A metal strap holds a 7 kg battery down in a robot's hull. The hull is welded, so heights vary a little. Two soft pads between strap and battery must take up the difference and stop rattling.

From the centre of the battery's top:
- The strap is 80 mm wide and crosses the battery's 126 mm width. It stands 2 mm above the top.
- A sunk carrying handle takes up 26 mm to each side of the centre, along the strap. It must stay free.
- The battery's edges are rounded from 59 mm outward.
- If the robot rolls over, the pads hold the battery's 69 N.
- The pads stay on the strap when it comes off.

The space is dry. Each robot takes one pad on either side of the handle, 60 a year.

A pad that fills a 2 mm gap exactly would rattle as soon as the gap grew. This one is 3 mm thick when free, so the strap squeezes it by a third. It still presses if the gap opens by a few tenths.

Between the handle at 26 mm and the rounded edge at 59 mm there are 33 mm of flat top. A pad 30 mm wide fits there with a little to spare on each side. Its length is the strap's full 80 mm width, so it is easy to place by eye when glued on. The corners are rounded to 2 mm so that they don't lift.

Two pads give about 4,800 mm². Holding 69 N upside down takes 14 kPa, so the foam must push back at least that much at one third squeeze. The pads are laser-cut from sheet foam, which needs no tool.

The model, in build123d:

```python
"""Battery pad. Squeezed by a third under the strap.

Drawn free, about its own middle: x lies across the strap, y along it, and z = 0 is the face on the battery.
In place, its middle is 42 mm along the strap from the centre of the battery's top.
"""

from math import radians, sin, tan
from build123d import *

STRAP_W = 80
FOAM_W = 30
FOAM_FREE = 3


def corner(before, point, after, radius):
    """Start, middle and end of the arc that rounds a corner."""
    a, b = (before - point).normalized(), (after - point).normalized()
    half = radians(a.get_angle(b)) / 2
    return point + a * (radius / tan(half)), point + (a + b).normalized() * (radius / sin(half) - radius), point + b * (radius / tan(half))


def closed(arcs):
    """The face inside arcs (three points) and corners (one point), joined by straight lines."""
    edges = []
    for arc, following in zip(arcs, arcs[1:] + arcs[:1]):
        if len(arc) == 3:
            edges.append(Edge.make_three_point_arc(*arc))
        if (following[0] - arc[-1]).length > 1e-6:
            edges.append(Edge.make_line(arc[-1], following[0]))
    return Face(Wire(edges))


def outline(*corners):
    """A polygon; a third number rounds that corner."""
    p = [Vector(*c[:2]) for c in corners]
    return closed([corner(p[k - 1], p[k], p[(k + 1) % len(p)], c[2]) if c[2:] and c[2] else (p[k],) for k, c in enumerate(corners)])


def oblong(x0, x1, y0, y1, radius=0):
    return outline((x0, y0, radius), (x1, y0, radius), (x1, y1, radius), (x0, y1, radius))


def pad(sketch, start, end, plane=Plane.XY, mode=Mode.ADD):
    extrude(plane.offset(start) * sketch, end - start, dir=plane.z_dir, mode=mode)


with BuildPart() as foam:
    pad(oblong(-STRAP_W / 2, STRAP_W / 2, -FOAM_W / 2, FOAM_W / 2, 2), 0, FOAM_FREE)

result = foam.part
```
